Guide rollers run along an upright plate just beside a fresh weld, and spatter falls on them. Each needs a cover.
- Roller: 36 mm diameter, 10 mm thick, on an upright M5 bolt 18.5 mm from the flat face of its bracket. The bracket is 25 mm wide.
- The cover rests on a spacer, 11.5 mm above the roller's underside, and is clamped there by a washer and a dome nut.
- The upright plate touches the roller 36.5 mm from the bracket's face. The cover must never touch that plate.
- Shield the roller from above and from both sides along the travel.
- It must not turn into the roller or rub on it.
- Hot metal and sparks all day.
- 800 a year, two on each machine.

Sparks come from above and along the seam, so the hood is a roof with two side skirts, open toward the plate. It is 1.2 mm brass, to which spatter bonds poorly, laser-cut and folded down twice.

The roof's nose is an arc that ends 33 mm from the bracket, so the roller stands 3.5 mm proud and touches the plate first. The skirts stop at 25 mm, well short of the plate.

Outside, the hood is 40 mm wide. That leaves 18.8 mm from the centre to each skirt's inner face, and 0.8 mm beside the roller. The hood is 15 mm high, so the skirts hang 2.3 mm below the roller's underside and cover the full height of its edge as far out as they reach. The roller's last 11.5 mm toward the plate stay bare to sparks along the seam. That misses the need for a shield on both sides: the skirts must reach 32 mm from the bracket (HOOD_SIDE = 32), just behind the nose. Then only 4.5 mm stay bare, which the roller needs to touch the plate well before the skirts do. One 5.5 mm hole takes the bolt, and the roof's straight back edge lies against the bracket, which keeps the hood from turning.

CAD program (CadQuery, mm):

```python
"""Roller hood."""

import cadquery as cq

CLEAR = {3: 3.4, 4: 4.5, 5: 5.5, 6: 6.6, 8: 9}
BRASS_T = 1.2
ROLLER_OFF = 18.5
HOOD_W, HOOD_H, HOOD_SIDE, HOOD_NOSE = 40, 15, 25, 33

top = HOOD_W / 2 - 2 * BRASS_T
base = cq.Workplane("XY", origin=(-HOOD_SIDE, 0, BRASS_T - HOOD_H))

# The inner bend radius is one thickness
inside = (
    base.box(HOOD_SIDE, HOOD_W - 2 * BRASS_T, HOOD_H - BRASS_T, centered=(False, True, False))
    .edges("|X and >Z")
    .fillet(BRASS_T)
)
channel = (
    base.box(HOOD_SIDE, HOOD_W, HOOD_H, centered=(False, True, False))
    .edges("|X and >Z")
    .fillet(2 * BRASS_T)
    .cut(inside)
)

nose = (
    cq.Workplane("XY")
    .moveTo(-HOOD_SIDE, -top)
    .threePointArc((-HOOD_NOSE, 0), (-HOOD_SIDE, top))
    .close()
    .extrude(BRASS_T)
)

roller_hole = cq.Workplane("XY").center(-ROLLER_OFF, 0).circle(CLEAR[5] / 2).extrude(BRASS_T)

hood = channel.union(nose).cut(roller_hole)

result = hood
```
